Please design the wheel of a servo's second gear stage. It sits on a separate pinion and passes 0.087 N m to it at stall. Heights in mm from the wheel's lowest permitted face.

- Driving pinion: 14 teeth, module 0.15, 20°, shift +0.4, axis 4.8 away, teeth from -0.15 to 0.95; 23 N at stall. Reduction 50:14.
- Own pinion: 8 teeth, module 0.3, 20°, shift +0.5, turned down to 2.7 diameter from 1.55 to 3.0. Full 3.24 teeth start at 3.0 and form a shoulder.
- A fixed post, 3.6 diameter, rises on the same axis to 1.55.
- Above 0.95, a 3.8 diameter pinion turns 4.8 away.

Our gear hobs begin at module 0.3. The stage runs greased, up to 1,240 rpm, and we build 5,000 servos a year.

The teeth must run low, beside the post, while the pinion that they drive starts above it. So the wheel is dished. A 4 mm hollow, 1.65 mm deep, clears the post by 0.2 mm all round, and a 5.2 mm hub rises to the pinion's shoulder at 3.0 mm. The hub passes the neighbouring 3.8 mm pinion with 0.3 mm to spare.

Module 0.15 is below our hobs' range, and the dish would mean extra cutting. Metal injection moulding in stainless 420 gives both at once, and the part is then hardened.

The rim has 50 teeth, 7.68 mm across, with a 0.8 mm face. The centre distance asks for a shift of -0.4.

The hub's hole repeats the pinion's tooth form, 0.01 mm tight on the flanks, so torque passes through teeth. A countersink at the upper mouth starts the press fit.

The part in FreeCAD (millimetres):

```python
"""Second gear. Dished, so that the wheel sits down over the post."""

import math
import FreeCAD as App
import Part
from FreeCAD import Vector


class Teeth:
    def __init__(self, module, count, shift, outside, angle, thinning, rounding=0.3):
        self.module = module
        self.count = count
        self.shift = shift
        self.outside = outside
        self.angle = angle
        self.thinning = thinning
        self.rounding = rounding  # height of the round root, in modules


class Stub:
    def __init__(self, d, pilot, length):
        self.d = d
        self.pilot = pilot
        self.length = length


UPPER_SEAM = 19
THIN_LEAD_IN = 0.1
CUT_PINION_THINNING = 0.006
MOULDED_THINNING = 0.018
SECOND_WHEEL = Teeth(0.15, 50, -0.4, 7.68, 20, MOULDED_THINNING)
SECOND_PINION = Teeth(0.3, 8, 0.5, 3.24, 20, CUT_PINION_THINNING)
PRESS = 0.01
WHEEL_GAP = 0.15
FIRST_FACE = 0.5
SECOND_FACE = 0.8
POST_Z = 21.3
THRUST_H = 0.1
FIRST_GEAR_Z = UPPER_SEAM + THRUST_H
SECOND_GEAR_Z = FIRST_GEAR_Z + FIRST_FACE + WHEEL_GAP
DISH_D, DISH_DEPTH, HUB_D, HUB_H = 4, 1.65, 5.2, 3
SECOND_STUB = Stub(2.7, 2.15, SECOND_GEAR_Z + HUB_H - POST_Z)
STUB_PLAY = 0.04


def root_d(teeth):
    return teeth.module * (teeth.count - 2.5 + 2 * teeth.shift)


def gear_outline(teeth):
    """Involute teeth with round roots, one of them on +X."""
    pressure, pitch_r = math.radians(teeth.angle), teeth.module * teeth.count / 2
    base, root, tip = pitch_r * math.cos(pressure), root_d(teeth) / 2, teeth.outside / 2
    involute = lambda angle: math.tan(angle) - angle
    at_base = (math.pi / 2 + 2 * teeth.shift * math.tan(pressure) - teeth.thinning / teeth.module) / teeth.count + involute(pressure)
    half = lambda r: at_base - involute(math.acos(min(base / r, 1)))
    polar = lambda r, angle: Vector(r * math.cos(angle), r * math.sin(angle), 0)
    foot, step = max(base, root + teeth.rounding * teeth.module), 2 * math.pi / teeth.count
    radii = [foot + (tip - foot) * share for share in (0, 0.08, 0.28, 0.6, 1)]
    rising, falling = Part.BSplineCurve(), Part.BSplineCurve()
    rising.interpolate([polar(r, -half(r)) for r in radii])
    falling.interpolate([polar(r, half(r)) for r in reversed(radii)])
    tooth = [
        rising.toShape(),
        Part.Arc(polar(tip, -half(tip)), polar(tip, 0), polar(tip, half(tip))).toShape(),
        falling.toShape(),
        Part.Arc(polar(foot, half(foot)), polar(root, step / 2), polar(foot, step - half(foot))).toShape(),
    ]
    edges = [edge.rotated(Vector(0, 0, 0), Vector(0, 0, 1), k * 360 / teeth.count) for k in range(teeth.count) for edge in tooth]
    return Part.Face(Part.Wire(edges))


def stub_hole(pinion, stub, depth):
    """The hole in a wheel for its pinion's turned-down teeth."""
    teeth = Teeth(pinion.module, pinion.count, pinion.shift, stub.d + STUB_PLAY, pinion.angle, pinion.thinning + PRESS, pinion.rounding)
    return gear_outline(teeth).extrude(Vector(0, 0, depth)).fuse(Part.makeCylinder(stub.pilot / 2, depth))


gear = gear_outline(SECOND_WHEEL).extrude(Vector(0, 0, SECOND_FACE))
gear = gear.fuse(Part.makeCylinder(HUB_D / 2, HUB_H)).removeSplitter()
gear = gear.cut(Part.makeCylinder(DISH_D / 2, DISH_DEPTH))
gear = gear.cut(stub_hole(SECOND_PINION, SECOND_STUB, HUB_H))

# 90 degree countersink, as deep as its radius
sink_r = SECOND_STUB.d / 2 + THIN_LEAD_IN
gear = gear.cut(Part.makeCone(sink_r, 0, sink_r, Vector(0, 0, HUB_H), Vector(0, 0, -1)))

result = gear
Part.show(result)
```
